A plastic mannequin stands on a 30 mm thick HDPE foot, which four M8 screws on a 120 mm square clamp to a steel plate. The screws pass up through 16.5 mm holes in the foot into rivet nuts in the mannequin's base; each rivet nut's flange, 16 mm across and 1.5 mm thick, sits in the top of its hole. HDPE creeps under steady pressure, so the clamping force needs another path. A 200 N push on the chest, 480 mm above the plate, adds about 400 N to a screw. It is used outdoors, on a robot that shakes, and 160 are needed a year.

Clamped through plastic alone, the screws would lose their tension as the HDPE creeps. A metal tube round each screw carries the force from the steel plate straight to the rivet nut. Its length follows from the stack: 30 mm of foot less the 1.5 mm flange, so 28.5 mm. The 9 mm bore clears an M8 screw, and the 16 mm outside drops into the 16.5 mm hole and matches the flange. That leaves 137 mm² of section, so even 5 kN of screw tension gives only 36 MPa, and 6063 tube is ample. It doesn't rust, and sawing to length is the only cut. Tumbling then removes the burrs, which would otherwise flatten in use and let the screw go slack.

The part in build123d (millimetres):

```python
"""Foot sleeve."""

from build123d import *

FOOT_H = 30
RIVET_FLANGE = 1.5
FOOT_SLEEVE = (9, 16, FOOT_H - RIVET_FLANGE)  # the screws clamp through these, not through the plastic


def outline(plane, points, radius=0):
    """A polygon; a third number at a point is that corner's radius."""
    with BuildSketch(plane) as s:
        with BuildLine():
            Polyline(*[p[:2] for p in points], close=True)
        make_face()
        for p in points:
            if r := p[2] if len(p) > 2 else radius:
                fillet(s.vertices().sort_by_distance(p[:2])[0], r)
    return s.sketch


def turned(points):
    """Half the section of a round piece about z, from (diameter, z) points."""
    return outline(Plane.XZ, [(d / 2, *rest) for d, *rest in points])


def ring(bore, outside, z0, z1, edge=0):
    """The section of a ring, as points for turned(); edge is its chamfer."""
    if not edge:
        return [(bore, z0), (outside, z0), (outside, z1), (bore, z1)]
    e = 2 * edge
    return [(bore, z0 + edge), (bore + e, z0), (outside - e, z0), (outside, z0 + edge), (outside, z1 - edge), (outside - e, z1), (bore + e, z1), (bore, z1 - edge)]


with BuildPart() as p:
    revolve(turned(ring(*FOOT_SLEEVE[:2], 0, FOOT_SLEEVE[2])), Axis.Z)

result = p.part
```
